- Carries the main switch and the charging socket in the side wall of a round floor robot.
- Switch: a snap-in rocker for a 13.5 x 8.5 mm cut-out. Its bezel is 15 x 10.5 mm, and the rocker stands up to 3.8 mm off the panel.
- Socket: M8 thread, flange 10 mm across in front, nut 13 mm across flats behind.
- Neither may stick out past the robot's outline, radius 161 mm.
- Datum: the middle of the wall opening, on a plane 154.3 mm from the robot's axis.
- The opening is 27 mm high, 36.0 mm wide at the foot and 33.2 mm at the top. The shell is lowered over the panel and offers two upright slots, 2 mm wide outward from the datum plane, floors 39.4 mm apart.
- Below the opening the chassis has a slot of 24.4 x 2.2 mm, 7.3 mm deep. It runs from 0.2 mm inward of the datum plane to 2.0 mm outward.
- Loads: a thumb on the rocker, and the plug pushed in and pulled out.
- 50,000 a year.

Switch and socket have to sit side by side and below the outline, so the panel is a shallow tray. Its floor is 1.8 mm thick and lies 3.6 mm behind the frame's flat face. That keeps the 3.8 mm rocker inside the 161 mm radius: even at the outer end of its bezel, 14.5 mm from the middle, it would reach only 160.6 mm. The face lies 5.4 mm out from the datum plane. Its middle is then 1.3 mm inside the outline, and its left and right ends, up to 17.5 mm from the middle, stand 160.7 mm from the robot's axis. With the face 0.5 mm further out, those ends would pass the outline by over 0.1 mm.

The cut-out is centred 7 mm to one side and the 8.2 mm socket hole 8 mm to the other. With 15 mm between them, the nut clears the switch body behind the panel, and both bezels fit inside the tray's rim.

Thumb and plug push inward. A flange 38.8 mm wide takes that load on the backs of the shell's slots, and a 24 mm foot in the chassis slot takes it below. The foot also holds the wired panel upright while the shell comes down, so no screw is needed.

It is moulded in ABS, with all features along one mould direction and the gate on the hidden flange.

The part in build123d (millimetres):

```python
"""Switch panel. Its origin is the brief's datum; y points up and z out of the robot."""

import math
from build123d import *

DRAFT = 0.6  # degrees, on ribs, bosses and bores
SHUT_OFF = 3  # degrees, on the sides of notches, where the halves of a mould shut on each other
THIN = 1.8
SIDES = (1, -1)  # left, right
PORT_W, PORT_H = 34, 27  # opening in the shell's wall; its sides lean by 3 degrees
FACE = 5.4  # height of the frame's flat face, whose ends stay 0.3 inside the robot's outline
PORT_FOOT = (24, 7)
ROCKER_AT, JACK_AT = -7, 8  # along the switch panel


def lean(height, draft=DRAFT):
    return height * math.tan(math.radians(draft))


def rect(x0, x1, y0, y1, r=0, pair=False):
    """A rectangle between two x and two y; pair adds its twin on the other side."""
    with BuildSketch() as sketch:
        with Locations(*[(s * (x0 + x1) / 2, (y0 + y1) / 2) for s in SIDES[:1 + pair]]):
            RectangleRounded(x1 - x0, y1 - y0, r) if r else Rectangle(x1 - x0, y1 - y0)
    return sketch.sketch


def centred(size, spots=((0, 0),), r=0, grow=0):
    with BuildSketch() as sketch:
        with Locations(*spots):
            w, h = size[0] + 2 * grow, size[1] + 2 * grow
            RectangleRounded(w, h, r) if r else Rectangle(w, h)
    return sketch.sketch


def outline(*points, plane=Plane.XY):
    """A closed polygon; a third number rounds that corner."""
    anticlockwise = sum(a[0] * b[1] - a[1] * b[0] for a, b in zip(points, points[1:] + points[:1])) > 0
    with BuildSketch(plane) as sketch:
        Polygon(*[p[:2] for p in (points if anticlockwise else points[::-1])], align=None)
        for x, y, r in (p for p in points if len(p) == 3):
            fillet(sketch.vertices().sort_by_distance((x, y, 0))[0], r)
    return sketch.sketch


def prism(sketch, z0, z1, draft=DRAFT):
    """Solids that have the sketch's size at z0 and narrow toward z1."""
    raised = [extrude(face, abs(z1 - z0), taper=draft, mode=Mode.PRIVATE).solid() for face in sketch.faces()]
    return [Pos(0, 0, z0) * (solid if z1 > z0 else solid.mirror(Plane.XY)) for solid in raised]


def pad(sketch, z0, z1, draft=DRAFT):
    add(prism(sketch, z0, z1, draft))


def pocket(sketch, z0, z1, draft=DRAFT):
    add(prism(sketch, z0, z1, draft), mode=Mode.SUBTRACT)


def turned(*points, mode=Mode.ADD):
    """Revolves a section of (radius, z) about z."""
    return revolve(outline(*points, plane=Plane.XZ), Axis.Z, mode=mode)


def hole(d, z0, z1, spots=((0, 0),), draft=0, lead=0):
    """Holes, d across at their mouth z0, with a lead-in chamfer there."""
    way = math.copysign(1, z1 - z0)
    mouth = [(d / 2 + lead, z0), (d / 2, z0 + way * lead)] if lead else [(d / 2, z0)]
    shape = turned((0, z0), *mouth, (d / 2 - lean(abs(z1 - z0), draft), z1), (0, z1), mode=Mode.PRIVATE)
    with Locations(*spots):
        add(shape, mode=Mode.SUBTRACT)


def port_plan(side, end, r=0):
    """The outline of an opening in the shell's wall, grown at its sides and at its top and foot."""
    half, high = PORT_W / 2 + side, PORT_H / 2 + end
    return outline(*[(s * (half - lean(z, SHUT_OFF)), z, r)[:3 if r else 2] for s, z in ((-1, -high), (1, -high), (1, high), (-1, high))])


def port_plate():
    """The plate and the flat frame that fill an opening in the shell's wall."""
    with BuildPart() as plate:
        pad(port_plan(-0.1, -0.1, 0.8), THIN, FACE, 1)
        edge, foot, top = PORT_W / 2 + 2.4, 0.1 - PORT_H / 2, PORT_H / 2 + 2
        pad(outline((-edge, foot), (edge, foot), (edge, top - 2), (edge - 1.2, top), (1.2 - edge, top), (-edge, top - 2)), THIN, 0, 0)  # leads into the shell's slots
        pad(rect(-PORT_FOOT[0] / 2, PORT_FOOT[0] / 2, foot - PORT_FOOT[1], 0, 1), THIN, 0, 0)
    return plate.part


with BuildPart() as panel:
    add(port_plate())
    pocket(port_plan(-1.7, -1.7, 1), 6.5, THIN, 1)
    pocket(centred((13.5, 8.5), [(ROCKER_AT, 0)]), THIN, 0, 0)  # cut-out of a 15 x 10.5 rocker switch
    hole(8.2, THIN, 0, [(JACK_AT, 0)])  # M8 socket for a 5.5 x 2.1 plug

result = panel.part
```
